Two upright spray pipes stand side by side on a robot's boom. This part is the lower length of one, and feeds five nozzles.

Heights are from its lower end.
- Nozzle bodies clamp round a 20 mm pipe at 90, 380, 670, 960 and 1,250 mm. A branch valve for the upper length clamps on at 1,010 mm. All draw liquid through the pipe's wall on the same side, through a spigot that needs a 7 mm hole.
- Four pipe clamps hold it to the boom at 443, 703, 1,068 and 1,328 mm.
- A 20 mm press fitting feeds the lower end. A plug with a 16.6 mm spigot closes the upper end for good, at 1,385 mm.
- Working pressure is 15 bar and the pump can reach 20. The flow is 4.2 L/min.
- Crop chemicals inside and out; the boom is lifted, so weight counts.
- 40 a year.

Clamps and press fitting all ask for a true 20 mm outside, which standard 304 tube has, and 304 stands up to wet and washing. With a 1.5 mm wall the bore is 17 mm, so the plug's spigot enters with 0.4 mm of play.

At 20 bar the hoop stress is 2 × 17 / (2 × 1.5) = 11 MPa. The wall is there for clamping, pressing and welding, not for pressure. The pipe still weighs under 1 kg. At 4.2 L/min the liquid moves at only 0.3 m/s, so the lowest and highest nozzles see nearly the same pressure.

The tube is sawn to 1,385 mm and drilled with six 7 mm holes in a row, through one wall only. No bosses or threads are needed, as each clamp seals round its own hole.

CAD program (CadQuery, mm):

```python
"""Lower pipe."""

import cadquery as cq

PIPE_D = 20
PIPE_WALL = 1.5
PIPE_Z = (335, 1720, 2205)
NOZZLE_Z = [425 + 290 * k for k in range(7)]
FEED_Z = 1345
PIPE_HOLE = 7


def spray_pipe(low, top):
    """With a hole toward -y under each nozzle and under the hand valve."""
    pipe = (
        cq.Workplane("XY")
        .circle(PIPE_D / 2)
        .circle(PIPE_D / 2 - PIPE_WALL)
        .extrude(top - low)
    )
    holes = (
        cq.Workplane("XZ")
        .pushPoints([(0, z - low) for z in (*NOZZLE_Z, FEED_Z) if low < z < top])
        .circle(PIPE_HOLE / 2)
        .extrude(PIPE_D)
    )
    return pipe.cut(holes)


result = spray_pipe(*PIPE_Z[:2])
```
